We need the piece that joins the middle of a tractor's front axle to its wheel end. Take the inner flange's face as datum. The outer flange's face is 214.4 mm further out, parallel and on the same axis. Each flange has a centring spigot, 63.8 mm in diameter and 8 mm long, that reaches toward the other. A 32 mm drive shaft turns on the axis, in oil.

Worst case is a pothole: 12 kN upward at the tyre, 527 mm outboard of the datum, with 1.1 kN·m of twist. At full axle rock your piece bears on a 16 mm frame plate, which we will cut to suit your outside. Stay within 45 mm of the axis, so that a spanner reaches the flange screws. Six a year.

The load is bending, greatest at the inner flange: 12 kN × 527 mm = 6.3 kN·m. A round tube carries it in any direction, takes the twist, and leaves room for the shaft and its oil.

The spigots fix the bore at 64 mm, with 0.2 mm of play. The wall is then the real choice. At 8 mm the outside is 80 mm and the section modulus 29,700 mm³, so the stress is 213 MPa. S355 has a margin there; S235 would be close to yield. A 5 mm wall would reach about 360 MPa and fail even in S355.

The tube is stock, sawn to 214.4 mm with square ends. Those ends seat on the flange faces and set the distance between them, and the spigots centre them for welding. A stock bore can be a few tenths of a millimetre tight, which is more than the play, so each end is bored to 64 mm, 10 mm deep. The 40 mm outer radius stays inside the spanner's 45.

Plain square ends would be too weak to weld. Inside those 45 mm only a 5 mm fillet fits round a square end, and its 3.5 mm throat would bear 6.3 kN·m / (π × 40² × 3.5 mm³), about 360 MPa, at the inner flange, where about 240 is allowed. So both ends have an outside bevel of 6 mm at 45°, which leaves 2 mm of the wall to seat. With the groove filled under the fillet, the weld is about as thick as the wall. Its mean radius is 37 mm, so it bears 6.3 kN·m / (π × 37² × 8 mm³), about 180 MPa.

The part in CadQuery (millimetres):

```python
"""Axle tube."""

import math
import cadquery as cq

PUSH_FIT = 0.02  # H7 seats, over the bearing's size: a standing outer ring slides in by hand
SHIM = 1  # a pack of DIN 988 rings, picked at assembly
FRONT_Z = 350
DRIVE_Z = 450
TAIL_Y = 105
DIFF_BEARING = 61
AXLE_TUBE = (80, 8)
WELD_BEVEL = 6  # at 45 degrees, round the outside of both ends; the rest of the wall seats on the flanges
KINGPIN, KINGPIN_Y = 10, 450  # its inclination, and where it crosses the wheel's axis
HEAD_Y = KINGPIN_Y - (DRIVE_Z - FRONT_Z) * math.tan(math.radians(KINGPIN))
HEAD_FACE = 79
INNER_FLANGE = (DIFF_BEARING, [(99.92, TAIL_Y), (166, 123), (63.8, 131)], [(80 + PUSH_FIT, 81 + SHIM), (50, 131)])
OUTER_FLANGE = (63, [(79.92, HEAD_FACE), (132, 95), (63.8, 103)], [(68, 82 + SHIM), (50, 103)])
AXLE_TUBE_LENGTH = HEAD_Y - OUTER_FLANGE[1][1][1] - INNER_FLANGE[1][1][1]


def round_tube(d, wall, length):
    return cq.Workplane("XY").circle(d / 2).circle(d / 2 - wall).extrude(length)


def make_axle_tube():
    d, wall = AXLE_TUBE
    return (
        round_tube(d, wall, AXLE_TUBE_LENGTH)
        .edges("%CIRCLE")
        .edges(cq.selectors.RadiusNthSelector(-1))
        .chamfer(WELD_BEVEL)
    )


result = make_axle_tube()
```
